A ride height sensor's linkage has to be attached to a hollow suspension arm by thumb, with no tools, and must come off again for service. Measure from the arm's face and from its side.

- The arm's skin is 2 mm thick. A step in the face is 6 mm high and holds a keyhole: a slot 13.4 mm wide and 14 mm long that starts 56 mm from the side, then an opening 17.4 wide and 10 long.
- The side has a window 17.4 mm wide and 10 high, 31.5 mm below the face. Above it a bevel, 10 x 24 mm, cuts the corner.
- A pivot stud with a 4 mm shank is riveted on, square to the face, about 41 mm from the side. Its seat stands 15.4 mm above the face, and its riveted head is 1.4 mm high.
- The linkage pulls with up to 30 N across the stud, 8.3 mm above its seat.
- Salt, stones, constant shaking. 100,000 a year.

Thumb fitting without a loose part asks for a spring that is its own fastener. A strap of C45, 13 mm wide and 1 mm thick, is stamped and formed soft, then hardened to spring temper. Tight bends keep a 1.5 mm inside radius. Bare C45 would rust in the salt, so the strap gets a zinc flake coating after hardening; electroplated zinc could make it brittle.

At one end a plate with two upturned tabs, 16.6 mm over all, passes the 17.4 mm opening. Drawn back into the 13.4 mm slot, the tabs catch under the skin. At the other end a hook 17 mm wide snaps into the window, with 0.2 mm a side to key the clip along the arm. A 2 x 8 mm slot in its lead-in takes a screwdriver for removal.

Between them a saddle with two lobes, 21.4 mm wide, bears on the face and steadies the stud. The strap rises from it to carry the stud clear of the step.

The arm spreads the clip by 2.7 mm. The stress, estimated at 450 MPa, and the thumb force both need a test.

The model, in CadQuery:

```python
"""Clip. The origin is the middle of the stud's seat, with X along the strap toward the catch and Z away from the arm: the arm's face lies at Z = -15.4, its side at about X = -41."""

import math
import cadquery as cq

RIVET_HOLE = 4.2
STRAP_W, STRAP_T, STRAP_R, HOOK_W = 13, 1, 1.5, 17
HOOK_LEGS = [(13.6, -74, STRAP_R), (10.8, 74, 3), (10, -62, 3), (5.4, -28, 34), (7.5, -70, STRAP_R), (1.8, 95, STRAP_R), (8, -25, STRAP_R), (2.5, 0, 0)]
CATCH_LEGS = [(10, -70, STRAP_R), (12.6, 70, STRAP_R), (12.2, 170, STRAP_R), (1.5, 0, 0)]
LOBE_D, LOBE_Y = 9, 6.2  # the saddle's two lobes
TONGUE_W, SHOULDER_L = 7.5, 11.2  # catch plate
TAB_AT, TAB_W, TAB_Y, TAB_L, TAB_RELIEF = 5.5, 6.5, 5.8, 1.6, 1.3
PRY_SLOT = (2, 8)  # for a screwdriver, in the hook's lead-in
BEND_WIDTHS = {("hook", 5): HOOK_W, ("catch", 2): TONGUE_W}


def folded(width, thickness, angle, radius):
    """A bend of sheet that starts at the origin (x along the sheet, z across it, origin mid-sheet), and the location of its end."""
    way = math.copysign(1, angle)
    middle = radius + thickness / 2
    bend = (
        cq.Workplane("YZ")
        .rect(width, thickness)
        .revolve(abs(angle), (0, way * middle), (-way, way * middle))
    )
    turn = math.radians(abs(angle))
    end = (middle * math.sin(turn), 0, way * middle * (1 - math.cos(turn)))
    return bend, cq.Location(end, (0, 1, 0), -angle)


def tab(length, width, radius=0):
    """A tab that runs from the origin along x, with round far corners."""
    flat = cq.Workplane().box(length, width, STRAP_T, centered=(False, True, True))
    return flat.edges("|Z and >X").fillet(radius) if radius else flat


def taper(length, root, end):
    """A tab that runs from the origin along x, from one width to another."""
    return (
        cq.Workplane()
        .polyline([(0, -root / 2), (length, -end / 2), (length, end / 2), (0, root / 2)])
        .close()
        .extrude(STRAP_T / 2, both=True)
    )


def clip_flats():
    """The strap's flat stretches that are not plain: {(legs' name, index): flat}, each from its own root along x."""
    plate = CATCH_LEGS[2][0]
    saddle, flank, lead, tip = (HOOK_LEGS[i][0] for i in (2, 5, 6, 7))
    lobes = (
        cq.Workplane()
        .pushPoints([(saddle / 2, LOBE_Y), (saddle / 2, -LOBE_Y)])
        .circle(LOBE_D / 2)
        .extrude(STRAP_T / 2, both=True)
    )
    lobed = tab(saddle, STRAP_W).union(lobes)
    pry_slot = (
        cq.Workplane()
        .center(lead / 2, 0)
        .slot2D(PRY_SLOT[1], PRY_SLOT[0], 90)
        .extrude(STRAP_T, both=True)
    )
    lead_in = taper(lead, HOOK_W, STRAP_W).cut(pry_slot)

    # room for a side tab's bend, with a round-cornered relief at each end
    a, b = TAB_AT - TAB_W / 2, TAB_AT + TAB_W / 2
    gap = (
        cq.Workplane()
        .box(TAB_W, 1.5, 2 * STRAP_T, centered=(True, False, True))
        .translate((TAB_AT, TAB_Y, 0))
    )
    notch = (
        cq.Workplane()
        .pushPoints([(a - TAB_RELIEF / 2, TAB_Y - 0.5), (b + TAB_RELIEF / 2, TAB_Y - 0.5)])
        .box(TAB_RELIEF, 2, 2 * STRAP_T, centered=(True, False, True))
        .edges("|Z and <Y")
        .fillet(0.5)
        .union(gap)
    )
    catch = (
        tab(SHOULDER_L, STRAP_W)
        .union(tab(plate, TONGUE_W))
        .edges("|Z and (not <X) and (not >X)")
        .fillet(0.5)
        .cut(notch)
        .cut(notch.mirror("XZ"))
    )
    return {("hook", 2): lobed, ("hook", 5): taper(flank, STRAP_W, HOOK_W), ("hook", 6): lead_in, ("hook", 7): tab(tip, STRAP_W, 0.5),
            ("catch", 2): catch, ("catch", 3): tab(CATCH_LEGS[3][0], TONGUE_W, 0.5)}


flats = clip_flats()
clip = cq.Workplane()
for name, legs, heading in (("hook", HOOK_LEGS, 180), ("catch", CATCH_LEGS, 0)):
    root = cq.Location((0, 0, -STRAP_T / 2), (0, 0, 1), heading)
    for i, (length, angle, radius) in enumerate(legs):
        flat = flats.get((name, i), tab(length, STRAP_W))
        clip = clip.union(flat.val().moved(root))
        for side in (1, -1) if (name, i) == ("catch", 2) else ():
            edge = root * cq.Location((TAB_AT, side * TAB_Y, 0), (0, 0, 1), side * 90)
            bend, end = folded(TAB_W, STRAP_T, 90, STRAP_R)
            clip = clip.union(bend.val().moved(edge))
            clip = clip.union(tab(TAB_L, TAB_W, 0.5).val().moved(edge * end))
        if angle:
            root = root * cq.Location((length, 0, 0))
            bend, end = folded(BEND_WIDTHS.get((name, i), STRAP_W), STRAP_T, angle, radius)
            clip = clip.union(bend.val().moved(root))
            root = root * end

rivet_hole = cq.Workplane().circle(RIVET_HOLE / 2).extrude(2 * STRAP_T, both=True)
result = clip.cut(rivet_hole)
```
